A small sewing-foot sole hangs from a steel leg and must rock freely on this hinge piece for the life of the foot. Measured from the middle of the leg, which is 1.8 mm thick with a 1.8 mm eye, the sole's two zinc ears end 3.28 mm to each side. Both ears have drilled 1.8 mm holes in line, and the left one is countersunk at 90° to 2.2 mm. Cloth and cord pass close by, so neither end may stand out more than 0.5 mm. The leg and ears carry 50 N across the hinge, and nothing may work loose or rust indoors. 200,000 a year.

The holes are drilled, so their size varies too much for a press fit. The piece therefore has to lock by its ends. I make it from soft C10C wire, headed at one end, nickel plated, and staked at the other after fitting.

- **Shank:** 1.7 mm, which leaves 0.1 mm of play in the holes. Two sections share the load: 50 N / (2 × 2.27 mm²) = 11 MPa. Strength does not set the size.
- **Head:** 2.5 mm across and 0.4 mm thick. It overlaps the 1.8 mm hole by 0.35 mm all round and stays within the 0.5 mm allowed.
- **Staked end:** the tail spreads into the countersink as a 90° cone up to 2.1 mm across and stands 0.1 mm proud. The cone can't pull back through the hole, and little is left outside for cloth to catch.

CAD program (CadQuery, mm):

```python
"""Pin."""

from math import radians, tan
import cadquery as cq

sole_w = 6.8
sole_draft = 1.5
pin_h = 4.5
pin_sink_d = 2.2
pin_d, pin_stake_d, pin_rim = 1.7, 2.1, 0.1
pin_head_d, pin_head_h = 2.5, 0.4
pin_seat = sole_w / 2 - pin_h * tan(radians(sole_draft))  # from the middle to an ear's face


def pin_head():
    """Half the section (r, z) of the pin's flat head."""
    head, top = pin_head_d / 2, -pin_seat - pin_head_h
    return [(0, top), (head - pin_rim, top), (head, top + pin_rim), (head, -pin_seat), (pin_d / 2, -pin_seat)]


r, stake, apex = pin_d / 2, pin_stake_d / 2, pin_seat - pin_sink_d / 2
result = (
    cq.Workplane("XZ")
    .polyline([
        *pin_head(),
        (r, apex + r),
        (stake, apex + stake),
        (stake, pin_seat + pin_rim),
        (0, pin_seat + pin_rim),
    ])
    .close()
    .revolve(360, (0, 0, 0), (0, 1, 0))
)
```
